- Turns a servo's control arm and its angle sensor. 200,000 a year.
- Datum: lower face z = 0, on the output axis.
- Driver: 10 teeth, module 0.6, 20 degrees, shift +0.25, tip diameter 7.5, 11.2 centres, z 0 to 5.3. Ratio 2.7:1, backlash 0.09, of which the driver gives 0.06. Above it a 15.5 wheel, z 5.3 to 8.3.
- Sensor: fixed round nose 4.8 across up to z 2.5; 3 mm shaft with flats 2.2 apart, z 2.9 to 6.3, to follow without play.
- Bearing ring: bore 6.02, z 8.8 to 11.4.
- Arm: 24-tooth spline socket, 5.72 across, to push on 0.04 tight over 5.76, z 13.3 to 16.3. Its 2.6 tapping screw ends at z 9.1.
- Fixed stops: flat faces 1.23 mm beyond the ±100 degree lines, from 4.6 mm outward, z 5.4 to 9.4. Zero is mid-travel and points straight away from the driver; the sensor's flats then lie along it.
- Walls leave 17.5 across.
- 0.4 N m at stall; linkage pull 51 N at z 17.9.
- Grease, damp air.

Torque, angle and end stops all meet here, so wheel, shaft and stop lug are one PA6 moulding with no joint to slip.

The 27 teeth are 5 wide for 0.4 / 0.00817 = 49 N. A 1.5 web joins rim to hub, cored from above to keep the section even.

The shaft runs at both ends: a 4.83 bore on the sensor's nose, and a 5.9 journal in the ring. The journal has no draft, so it bears over the ring's whole length. A shoulder at z 8.55 leaves 0.25 of end play. Twisting at the spline's 5.2 root gives about 15 MPa at stall.

The socket for the sensor's flats is 2.14 wide, 0.06 tight, so the sensor follows without lost motion. Above it a 2.15 pilot takes the arm's screw.

The lug is 2.6 wide and reaches 7.1. It rises from the web and is tied to hub and rim, so the stop load does not bend it as a free post.

CAD program (CadQuery, mm):

```python
"""Output gear. Its lower face is z = 0; the heights named _Z and _TOP count from the servo's base, where that face lies at OUTPUT_Z."""

import math
import cadquery as cq

DRAFT = 0.5
OUTPUT_CENTRES = 11.2
MODULE, PINION, WHEEL = 0.6, 10, 27
PINION_SHIFT, PINION_ADDENDUM, WHEEL_ADDENDUM = 0.25, 1, 0.8
PINION_THINNING, BACKLASH = 0.06, 0.09
PRESSURE_ANGLE, TIP_ROOM = 20, 0.13
END_PLAY = 0.25
ROOT_R = 0.3  # inside corners of the mouldings
GATE_D, GATE_STUB, GATE_WELL_D, GATE_WELL_DEPTH = 0.6, 0.2, 1.5, 0.3  # each gear is fed by three pin gates, which break off in wells
GATE_R = 4.3
OUTPUT_Z, OUTPUT_W, OUTPUT_WEB, OUTPUT_RIM_D = 25.5, 5, 1.5, 11.6
SPLINE_D, SPLINE_ROOT_D, SPLINE_TEETH = 5.76, 5.2, 24
SPLINE_Z = 38.7
SPLINE_TOP = 41.8
JOURNAL_D, OUTPUT_HUB_D, SHOULDER_Z = 5.9, 6.4, 34.05
NOSE_D, NOSE_PLAY, NOSE_TOP, SKIRT_D = 4.8, 0.03, 28, 7.4
RING_L = 2.6
RING_Z = SHOULDER_Z + END_PLAY
LUG_W, LUG_REACH = 2.6, 7.1
HORN_SCREW_D = 2.6
HORN_PILOT_D = 2.15
POT_SHAFT_D = 3
POT_FLATS, POT_FLAT_Z, POT_SHAFT_TOP, POT_SHAFT_PLAY = 2.2, 28.4, 31.8, 0.1
POT_KEY_GRIP = 0.06  # the output gear is a push fit on the flats, so that the sensor follows without lost motion


def lean(height, angle=DRAFT):
    """What a drafted wall moves in over this height."""
    return height * math.tan(math.radians(angle))


def involute(angle):
    return math.tan(angle) - angle


def at(r, a):
    return (r * math.cos(a), r * math.sin(a))


def toothed(module, teeth, shift, thinning, tip, root):
    """An involute gear's outline between the radii tip and root, with round roots; the first tooth stands on +x."""
    angle = math.radians(PRESSURE_ANGLE)
    pitch_r = module * teeth / 2
    base = pitch_r * math.cos(angle)

    def half(r):
        return (math.pi / 2 + 2 * shift * math.tan(angle)) / teeth - thinning / (2 * pitch_r) + involute(angle) - involute(math.acos(min(base / r, 1)))

    foot, step = root + 0.3 * module, 2 * math.pi / teeth
    start = max(base, foot)
    middle = 0.55 * start + 0.45 * tip
    outline = cq.Workplane("XY").moveTo(*at(foot, -half(foot)))
    for k in range(teeth):
        mid = k * step
        if foot < base:
            outline = outline.lineTo(*at(base, mid - half(base)))
        outline = (
            outline.threePointArc(at(middle, mid - half(middle)), at(tip, mid - half(tip)))
            .threePointArc(at(tip, mid), at(tip, mid + half(tip)))
            .threePointArc(at(middle, mid + half(middle)), at(start, mid + half(start)))
        )
        if foot < base:
            outline = outline.lineTo(*at(foot, mid + half(foot)))
        outline = outline.threePointArc(at(root, mid + step / 2), at(foot, mid + step - half(foot)))
    return outline.close()


def wheel_shift():
    angle, teeth = math.radians(PRESSURE_ANGLE), PINION + WHEEL
    working = math.acos(MODULE * teeth / 2 * math.cos(angle) / OUTPUT_CENTRES)
    return (involute(working) - involute(angle)) * teeth / (2 * math.tan(angle)) - PINION_SHIFT


def pinion_tip():
    return MODULE * (PINION / 2 + PINION_SHIFT + PINION_ADDENDUM)


def wheel_tip():
    return MODULE * (WHEEL / 2 + wheel_shift() + WHEEL_ADDENDUM)


def wheel():
    return toothed(MODULE, WHEEL, wheel_shift(), BACKLASH - PINION_THINNING, wheel_tip(), OUTPUT_CENTRES - pinion_tip() - TIP_ROOM)


def spline():
    """The points of the output shaft's serration."""
    step = 2 * math.pi / SPLINE_TEETH
    tooth = [(SPLINE_ROOT_D, -0.38), (SPLINE_D, -0.14), (SPLINE_D, 0.14), (SPLINE_ROOT_D, 0.38)]
    return [at(d / 2, (k + share) * step) for k in range(SPLINE_TEETH) for d, share in tooth]


def turned(*points):
    """A solid of revolution about z from a profile of (radius, height) points."""
    return cq.Workplane("XZ").polyline(points).close().revolve(360, (0, 0), (0, 1))


shoulder, spline_z, height = SHOULDER_Z - OUTPUT_Z, SPLINE_Z - OUTPUT_Z, SPLINE_TOP - OUTPUT_Z
nose, flat_z, socket = NOSE_TOP - OUTPUT_Z, POT_FLAT_Z - OUTPUT_Z + 0.2, POT_SHAFT_TOP - OUTPUT_Z + 0.2
hub, journal, bore = OUTPUT_HUB_D / 2, JOURNAL_D / 2, (POT_SHAFT_D + POT_SHAFT_PLAY) / 2

# Toothed rim and web
draw = lean(OUTPUT_W - OUTPUT_WEB, 2 * DRAFT)
recess = turned(
    (SKIRT_D / 2, OUTPUT_W),
    (OUTPUT_RIM_D / 2, OUTPUT_W),
    (OUTPUT_RIM_D / 2 - draw, OUTPUT_WEB),
    (SKIRT_D / 2 + draw, OUTPUT_WEB),
)
rim = OUTPUT_RIM_D / 2 + 0.1
gear = (
    wheel()
    .extrude(OUTPUT_W)
    .cut(recess)
    .edges(cq.selectors.BoxSelector((-rim, -rim, OUTPUT_WEB - 0.1), (rim, rim, OUTPUT_WEB + 0.1), boundingbox=True))
    .fillet(ROOT_R)
)

# Three gate wells in the lower face; what is left of each gate stays below the face
stub = cq.Workplane("XY", origin=(0, 0, GATE_WELL_DEPTH - GATE_STUB)).circle(GATE_D / 2).extrude(GATE_STUB)
well = cq.Workplane(obj=cq.Solid.makeCone(GATE_WELL_D / 2, GATE_WELL_D / 2 - lean(GATE_WELL_DEPTH, 20), GATE_WELL_DEPTH)).cut(stub)
for angle in (0, 120, -120):
    gear = gear.cut(well.translate((*at(GATE_R, math.radians(angle)), 0)))

# Shoulder, journal and spline; the journal has no draft where it runs in the ring
shaft = turned(
    (0, OUTPUT_W),
    (hub, OUTPUT_W),
    (hub - lean(shoulder - OUTPUT_W), shoulder),
    (journal, shoulder),
    (journal, RING_Z + RING_L - OUTPUT_Z),
    (SPLINE_D / 2 + 0.01, spline_z),
    (0, spline_z),
)
gear = (
    gear.union(shaft)
    .edges(cq.selectors.BoxSelector((-hub - 0.1, -hub - 0.1, OUTPUT_W - 0.1), (hub + 0.1, hub + 0.1, OUTPUT_W + 0.1), boundingbox=True))
    .fillet(ROOT_R)
)
serration = cq.Workplane("XY", origin=(0, 0, spline_z)).polyline(spline()).close().extrude(height - spline_z)
gear = gear.union(serration).cut(turned((SPLINE_ROOT_D / 2 - 0.1, height), (journal, height - 0.5), (journal, height)))

# Stop lug, which rises from the web and is tied to hub and rim
lug = (
    cq.Workplane("XY", origin=(0, 0, OUTPUT_WEB))
    .center(LUG_REACH / 2, 0)
    .rect(LUG_REACH, LUG_W)
    .extrude(shoulder - OUTPUT_WEB, taper=DRAFT)
)
gear = gear.union(lug)

# Lower bearing on the bush's nose, and the socket for the potentiometer's shaft and its two flats
bearing = (NOSE_D + NOSE_PLAY) / 2
gear = gear.cut(
    turned(
        (0, 0),
        (bearing + 0.3, 0),
        (bearing, 0.3),
        (bearing, nose),
        (bore + 0.2, nose),
        (bore, flat_z),
        (0, flat_z),
    )
)
flats = cq.Workplane("XY", origin=(0, 0, flat_z)).rect(POT_SHAFT_D + 1, POT_FLATS - POT_KEY_GRIP).extrude(socket - flat_z)
key = cq.Workplane("XY", origin=(0, 0, flat_z)).circle(bore).extrude(socket - flat_z).intersect(flats)
gear = gear.cut(key)

# Pilot for the horn screw
pilot = cq.Solid.makeCone(HORN_PILOT_D / 2 - lean(height - socket), HORN_PILOT_D / 2, height - socket, cq.Vector(0, 0, socket))
lead_in = cq.Solid.makeCone(HORN_PILOT_D / 2 - 0.1, HORN_SCREW_D / 2 + 0.05, 0.5, cq.Vector(0, 0, height - 0.5))
gear = gear.cut(cq.Workplane(obj=pilot)).cut(cq.Workplane(obj=lead_in))

result = gear
```
